The hub is the middle of a three-legged base for a portable welding arm, and holds three pairs of leg plates 120° apart. Heights count from the bench and distances from the base's upright axis. The two plates of a leg stand with their inner faces 50 mm apart and begin 20 mm out; each is held by two M4 screws 36 mm out, at heights of 33 and 47 mm, which reach 8.5 mm past its inner face. A round adapter plate lies on top at 55 mm, with a centring boss 35.9 mm across and 2 mm deep, and three M5 screws on a 52 mm circle, one in line with each leg, that reach 9.3 mm down. The arm tips the base with up to 100 N m and twists it with up to 50. It works among grinding dust and spatter, and 300 are needed a year.

Six flat faces must stand true to one another, so I mill the hub from 6061-T6 plate as a three-armed star and anodise it. Each arm is 50 mm wide, which sets the plates' distance directly, and reaches 44 mm out, 8 mm past the side screws. The star is 28 mm high, from 27 to 55 mm, which leaves 4 mm of metal under the lower threads and 6 mm over the upper ones.

A 36 mm bore right through centres the adapter's boss and takes out weight; 5.5 mm of metal stays between it and the M5 threads. Those are 12 mm deep, and the twelve M4 threads in the sides 10 mm, so no screw bottoms. The corners between the arms have a 6.5 mm radius, so a 12 mm cutter can run through the full height. The radius ends 18.2 mm out along each face, clear of the plates, which begin at 20.

CAD program (FreeCAD, mm):

```python
"""Hub. The star between the leg plates"""

import math
import FreeCAD as App
import Part
from FreeCAD import Vector

PITCH = {2: 0.4, 2.5: 0.45, 3: 0.5, 4: 0.7, 5: 0.8, 6: 1}
LEGS = 3
MAGNET_W = 50
LEG_TOP = 55
LEG_HUB_HOLES = [(36, 33), (36, 47)]
HUB_ARM, HUB_LOW, HUB_BORE, HUB_CORNER, HUB_SCREW_AT = 44, 27, 36, 6.5, 26


def pilot_depth(d, depth):
    return depth + 2 * PITCH[d]


def blind_thread(d, depth):
    """A tapped hole from z = 0 down, with the tap drill's run-out and point."""
    r, low = (d - PITCH[d]) / 2, -pilot_depth(d, depth)
    point = r * math.tan(math.radians(20))
    thread = Part.makeCylinder(d / 2, depth, Vector(0, 0, -depth))
    pilot = Part.makeCylinder(r, -depth - low, Vector(0, 0, low))
    tip = Part.makeCone(0, r, point, Vector(0, 0, low - point))
    return thread.multiFuse([pilot, tip]).removeSplitter()


LEG_THREAD = 10


def legs():
    return [App.Placement(Vector(), App.Rotation(Vector(0, 0, 1), 360 * k / LEGS)) for k in range(LEGS)]


def hub_outline():
    half, corners = MAGNET_W / 2, []
    for leg in legs():
        for x, y in ((HUB_ARM, -half), (HUB_ARM, half), (half / math.tan(math.pi / LEGS), half)):
            corners.append(leg.multVec(Vector(x, y, HUB_LOW)))
    return Part.Face(Part.makePolygon(corners + corners[:1]))


def upright_edges(shape, nearest, farthest):
    """The edges along z whose distance from the axis lies between the two."""
    middle = (HUB_LOW + LEG_TOP) / 2
    return [
        e for e in shape.Edges
        if abs(e.CenterOfMass.z - middle) < 1e-4
        and nearest < math.hypot(e.CenterOfMass.x, e.CenterOfMass.y) < farthest
    ]


def hub_side_holes():
    return [
        leg * App.Placement(Vector(x, side * MAGNET_W / 2, z), App.Rotation(Vector(1, 0, 0), -90 * side))
        for leg in legs() for side in (-1, 1) for x, z in LEG_HUB_HOLES
    ]


def hub_screws():
    return [leg * App.Placement(Vector(HUB_SCREW_AT, 0, LEG_TOP), App.Rotation()) for leg in legs()]


HUB_THREAD = 12

hub = hub_outline().extrude(Vector(0, 0, LEG_TOP - HUB_LOW))
hub = hub.makeChamfer(1, upright_edges(hub, HUB_ARM, 2 * HUB_ARM))
hub = hub.makeFillet(HUB_CORNER, upright_edges(hub, 0, HUB_ARM))

holes = [Part.makeCylinder(HUB_BORE / 2, LEG_TOP + 1)]
screw_thread = blind_thread(5, HUB_THREAD)
holes += [screw_thread.transformed(at.toMatrix()) for at in hub_screws()]
side_thread = blind_thread(4, LEG_THREAD)
holes += [side_thread.transformed(at.toMatrix()) for at in hub_side_holes()]

result = hub.cut(holes).removeSplitter()
Part.show(result)
```
